Two plastic hull halves of a floating drone meet at a seam that lies under water. This part keeps the sea out.

- It sits on a lip of the lower half, 1.2 mm thick and 1.5 mm high. The lip's outer face rounds four arm ends at 24.5 mm radius, 225 mm from the centre on the diagonals. Necks of 10.5 mm radius and flanks tapering at 3.7 degrees lead to waists of 142.5 mm radius, which pass 86 mm from the centre.
- The upper half's flat face stops 2.5 mm above the lip's edge. Between screws it may lift by 0.35 mm, and by 0.5 mm once the plastic has crept.
- There is 1.1 mm of room outside the lip.
- The seal may load each of the twenty hull screws with 50 N at most.
- It must stay in place while the hull is open.
- IP67 in salt water, up to 50 °C. 3,000 a year.

A flat cord thick enough to follow a face that lifts 0.5 mm would push too hard at the screws. So the seal is a tall, narrow wedge in soft silicone of 30 Shore A.

It stands 3.5 mm above the lip where only 2.5 mm is free, so it is drawn in by 1 mm, and 0.65 mm remains where the face lifts most, or 0.5 mm after creep. The wedge narrows from 2.7 mm to a tip of 0.8 mm, which keeps the force low at first contact.

Below it, a channel straddles the lip. Its slot is 1.0 mm wide on a 1.2 mm lip, so it grips without glue. The legs are 1.3 mm long and stop short of the lip's foot. The outer leg is 0.85 mm thick, inside the 1.1 mm allowed.

The ring is pressed in its final outline, so no joint crosses the seam. The flash lies at the channel's lips, away from the sealing tip.

The model, in CadQuery:

```python
"""Seam seal. A channel that grips the lower shell's lip, under a tall wedge that follows the shells as they give; z = 0 is the lip's edge. The arms lie along x and y here, turned 45 degrees from their place on the hull's diagonals"""

import math
import cadquery as cq

ARM = 225
POD_R, WAIST, WAIST_R, TAPER, NECK_R = 27, 88.5, 140, 3.7, 8
LIP_OUT = 2.5
LIP_IN = 3.7
SEAL_WALL, SEAL_GRIP, SEAL_LEG, SEAL_SHOULDER, SEAL_ROOF, SEAL_TIP = 0.75, 0.1, 1.3, 0.6, 3.5, 0.8  # a wedge of 30 Shore A, drawn 1 into its seat; the shells give, and leave 0.65 to 0.9 (19 to 26 %), or 0.5 after creep


def sin(angle):
    return math.sin(math.radians(angle))


def cos(angle):
    return math.cos(math.radians(angle))


def stack(*levels):
    """A body through (outline, height) levels, straight from each to the next."""
    wires = [plan.val().moved(cq.Location((0, 0, z))) for plan, z in levels]
    return cq.Workplane(obj=cq.Solid.makeLoft(wires, True))


def toward(angle):
    return cq.Vector(-sin(angle), -cos(angle))


def flank(inset, pod_r):
    """One side of an arm in plan: the centres of the waist's arc and of the neck's, and the angle at which the neck meets the pod."""
    waist = cq.Vector(1, 1) * ((WAIST + WAIST_R) * cos(45))
    along, inward = toward(TAPER - 90), toward(TAPER)
    start = waist + inward * (WAIST_R - NECK_R) - cq.Vector(ARM, 0)
    neck = start - along * (start.dot(along) + math.sqrt((pod_r + inset + NECK_R) ** 2 - start.dot(inward) ** 2))
    return waist, neck + cq.Vector(ARM, 0), math.degrees(math.atan2(neck.x, neck.y))


def outline(inset):
    """The hull in plan, in an arm's frame, so far inside the seam band."""
    waist, neck, end = flank(inset, POD_R - inset)
    a, b, c = (waist + toward(t) * (WAIST_R + inset) for t in (90 - TAPER, 45, TAPER))
    d, e, f = (neck + toward(t) * (NECK_R + inset) for t in (TAPER, (TAPER + end) / 2, end))
    points = [(p.x, p.y) for p in (a, b, c, d, e, f)]
    points += [(ARM + POD_R - inset, 0)]
    points += [(p.x, -p.y) for p in (f, e, d, c)]
    plan = cq.Workplane("XY").moveTo(*points[0])
    for _ in range(4):
        plan = (
            plan.threePointArc(points[1], points[2])
            .lineTo(*points[3])
            .threePointArc(points[4], points[5])
            .threePointArc(points[6], points[7])
            .threePointArc(points[8], points[9])
            .lineTo(*points[10])
        )
        points = [(y, -x) for x, y in points]  # the next arm, a quarter turn clockwise
    return plan.close()


def body(inset, tip):
    return stack((outline(inset), -SEAL_LEG), (outline(inset), SEAL_SHOULDER), (outline(tip), SEAL_ROOF))


middle = (LIP_OUT + LIP_IN) / 2
channel = outline(LIP_OUT + SEAL_GRIP).extrude(-SEAL_LEG).cut(outline(LIP_IN - SEAL_GRIP).extrude(-SEAL_LEG))
seal = (
    body(LIP_OUT - SEAL_WALL, middle - SEAL_TIP / 2)
    .cut(body(LIP_IN + SEAL_WALL, middle + SEAL_TIP / 2))
    .cut(channel)
)

result = seal
```
